- This floor plate closes the body of a field robot between two cross bearers and keeps dust from the equipment above.
- Datum: middle of the machine's width (x), midway between the bearers (y, rearward positive).
- Bearers: 80 mm wide, centred at y ±260. The neighbouring floor plates rest on their outer halves.
- Side rails with 3 mm walls start at x ±1,025, level with the bearers. The side walls start at x ±1,040.
- Four battery bars cross the plate at x ±350 and ±790; the bearers carry their load.
- Leads and hoses rise through it between x −200 and +50, y −169 and −99. A rubber closure needs 15 mm of flat border round them.
- 20 a year.

The bearers take the batteries' weight, so the plate only has to close the floor and stay flat. I use 2 mm S235 sheet, which welds well to the rails' 3 mm walls, and laser-cut it.

It is 2,072 mm wide. That puts 11 mm of each edge on a side rail for the weld and leaves 4 mm to the side wall. Along the machine it measures 518 mm, so it ends 1 mm short of each bearer's centre line and shares the bearer with the next plate. The seam takes sealant.

One slot, 440 × 90 mm, lies at y −135. It clears the bundle by 20 mm at its left end and by about 10 mm front and rear. Its corners have a 20 mm radius. The rest of the sheet stays whole, so the rubber closure finds flat metal all round.

The model, in CadQuery:

```python
"""Middle deck: the floor plate between the two bearers."""

import cadquery as cq

DECK_T, DECK_W = 2, 2072
SEAM = 2
CARRIERS_Y = (-110, 690)
MODULE_PITCH = 360
BANKS = [(-MODULE_PITCH / 4, -950), (MODULE_PITCH / 4, 370)]
BANK_SLOT, BANK_SLOT_Y = (440, 90), 815
BEARERS_Y = [y + dy for _, y in BANKS for dy in CARRIERS_Y]

front = BEARERS_Y[1]
rear = BEARERS_Y[2]

slot = (
    cq.Workplane("XY")
    .center(0, BANKS[0][1] + BANK_SLOT_Y)
    .rect(*BANK_SLOT)
    .extrude(DECK_T)
    .edges("|Z")
    .fillet(20)
)

sheet = (
    cq.Workplane("XY")
    .center(0, (front + rear) / 2)
    .rect(DECK_W, rear - front - SEAM)
    .extrude(DECK_T)
    .cut(slot)
)

result = sheet
```
